The inner end of a carbon tube on our drone is a raw cut edge close to wiring and fingers. Close it with a smooth nose that also serves as a red mark for the craft's left side; at least 30 mm of it should show.

From the tube's end face: the tube is 12 mm outside and 10 mm inside, and its bore is free for 15 mm. Outwards there are 60 mm of room along the axis. For the first 12 mm the nose lies in a cradle of 7.4 mm radius. It carries no load but must not shake loose in flight. Ten a year, indoors.

With no load to carry, this is a matter of shape and mass. Sintered PA12, dyed red and printed upright, gives a smooth round body without tooling.

The nose is 50 mm long. It starts flush with the tube at 12 mm, swells to 14 mm a third of the way along, just past the cradle, in which it keeps a gap of 0.48 mm or more, and narrows to a 6 mm tip. Its shoulder covers the cut edge. Left plain, the tip would be a flat whose rim is an unbroken corner of about 104 degrees, where fingers and wiring can meet it. So that rim is rounded to a 1 mm radius, which leaves a flat 4.4 mm across.

A spigot 9.8 mm across and 10 mm long goes into the tube and is glued there; its end is chamfered 0.5 mm to find the bore. A 6.8 mm hole runs up from the spigot and stops 10 mm short of the tip. It saves mass, leaves walls of about 1.5 mm or more, and lets the loose powder out.

The model, in OpenSCAD:

```openscad
// Cross tube nose. z = 0 is the shoulder on the tube's end.

$fn = 96;
eps = 0.01;

LEAD_IN = 0.5;
CROSS_D = 12;
CROSS_WALL = 1;
NOSE_L = 50;
NOSE_D = 14;
NOSE_SPIGOT = 10;
NOSE_TIP_R = 1;  // rounds the tip's rim, where fingers and wiring can meet it

spigot = CROSS_D / 2 - CROSS_WALL - 0.1;

// centre of the circle through three points
function circle_centre(a, b, c) =
    [(a * a) * (b.y - c.y) + (b * b) * (c.y - a.y) + (c * c) * (a.y - b.y),
     (a * a) * (c.x - b.x) + (b * b) * (a.x - c.x) + (c * c) * (b.x - a.x)]
    / (2 * (a.x * (b.y - c.y) + b.x * (c.y - a.y) + c.x * (a.y - b.y)));

function arc(centre, r, from, to, steps) =
    [for (i = [0 : steps])
        let (a = from + (to - from) * i / steps)
        centre + r * [cos(a), sin(a)]];

module outline() {
    base = [CROSS_D / 2, 0];
    side = circle_centre(base, [NOSE_D / 2, NOSE_L / 3], [3, NOSE_L]);
    side_r = norm(base - side);

    // the tip's rounding touches the side's arc from within
    tip_a = asin((NOSE_L - NOSE_TIP_R - side.y) / (side_r - NOSE_TIP_R));
    tip = side + (side_r - NOSE_TIP_R) * [cos(tip_a), sin(tip_a)];

    polygon(concat(
        [[0, NOSE_L], [0, -NOSE_SPIGOT], [spigot - LEAD_IN, -NOSE_SPIGOT],
         [spigot, LEAD_IN - NOSE_SPIGOT], [spigot, 0]],
        arc(side, side_r, asin(-side.y / side_r), tip_a, 48),
        [for (i = [1 : 24])
            let (a = tip_a + (90 - tip_a) * i / 24)
            tip + NOSE_TIP_R * [cos(a), sin(a)]]
    ));
}

module nose() {
    difference() {
        rotate_extrude() outline();
        translate([0, 0, -NOSE_SPIGOT - eps])
            cylinder(r = spigot - 1.5, h = NOSE_SPIGOT + NOSE_L - 10 + eps);
    }
}

nose();
```
